A robot's hand tilts between the two cheeks of a fork. On one side a gear drives it. On the other it needs a plain journal, which is this part. Distances are along the tilt axis from the wrist's middle.

- Tilt housing: face at 93 mm, with a 56 mm bore and eight M10 threads, 22 mm deep, on a 78 mm circle, the first 22.5° from the tool's direction.
- A shim of about 0.9 mm lies on that face and sets the bearings.
- Taper roller bearing 100 × 150 × 32 mm: inner ring from 100 to 132 mm. The part must push it inward.
- Radial load up to 8 kN from any side; ±120° of tilt at 150°/s.
- The hand motor's lead, an 8 mm bundle, enters along the axis and needs room to bend.
- A clip for that lead sits on the outer end, with an M4 screw 53 mm from the axis, 169° round from the tool's direction, anticlockwise as seen from outside.
- Free room: out to 160 mm, within 62 mm of the axis.

Needed: 200 a year.

The journal carries a bearing with a press fit under a load that changes direction, so it is turned from 42CrMo4 and its seat is ground to 100.03 mm.

A short spigot of 55.95 mm centres it in the housing's bore. The seat begins at the shim and runs to 132 mm, where a 118 mm flange, 11 mm thick, bears on the inner ring. Tightening the screws draws the flange inward and loads the bearings as far as the shim allows.

Eight 11 mm holes run the full length from the flange. M10 × 70 screws pass 50 mm of steel and still hold 20 mm in the housing. Between these holes and the bearing seat 5.5 mm of wall remain.

The middle is bored to 44 mm, so that the 8 mm lead can turn in from the side and bend gently. The lead's clip has an M4 thread in the flange, on the part that tilts with the hand.

CAD program (CadQuery, mm):

```python
"""Trunnion."""

import math
import cadquery as cq

CLEAR = {10: 11}
BREAK = 0.5
M5 = 0.03
SHIM = 0.91


def polar(radius, angle):
    return radius * math.cos(math.radians(angle)), radius * math.sin(math.radians(angle))


DRUM_HALF = 93
BOTTOM, SHOULDER, FLANGE, TOP = 88, DRUM_HALF + SHIM, 132, 143
SPIGOT_R, BODY_R, FLANGE_R, BORE_R = 55.95 / 2, (100 + M5) / 2, 118 / 2, 44 / 2
CLIP_PLACE = (53, 169)

# the turned piece, (radius, z) corners with their edges broken
profile = [
    (SPIGOT_R - BREAK, BOTTOM),
    (SPIGOT_R, BOTTOM + BREAK),
    (SPIGOT_R, SHOULDER),
    (BODY_R - BREAK, SHOULDER),
    (BODY_R, SHOULDER + BREAK),
    (BODY_R, FLANGE),
    (FLANGE_R - BREAK, FLANGE),
    (FLANGE_R, FLANGE + BREAK),
    (FLANGE_R, TOP - BREAK),
    (FLANGE_R - BREAK, TOP),
    (BORE_R + BREAK, TOP),
    (BORE_R, TOP - BREAK),
    (BORE_R, BOTTOM + BREAK),
    (BORE_R + BREAK, BOTTOM),
]
part = cq.Workplane("XZ").polyline(profile).close().revolve(360, (0, 0), (0, 1))

# hub screws
part = (
    part.copyWorkplane(cq.Workplane("XY", origin=(0, 0, TOP)))
    .polarArray(78 / 2, 22.5, 360, 8)
    .hole(CLEAR[10])
)

# M4 clip screw, through the flange
part = (
    part.copyWorkplane(cq.Workplane("XY", origin=(0, 0, TOP)))
    .pushPoints([polar(*CLIP_PLACE)])
    .hole(4, TOP - FLANGE)
)

result = part
```
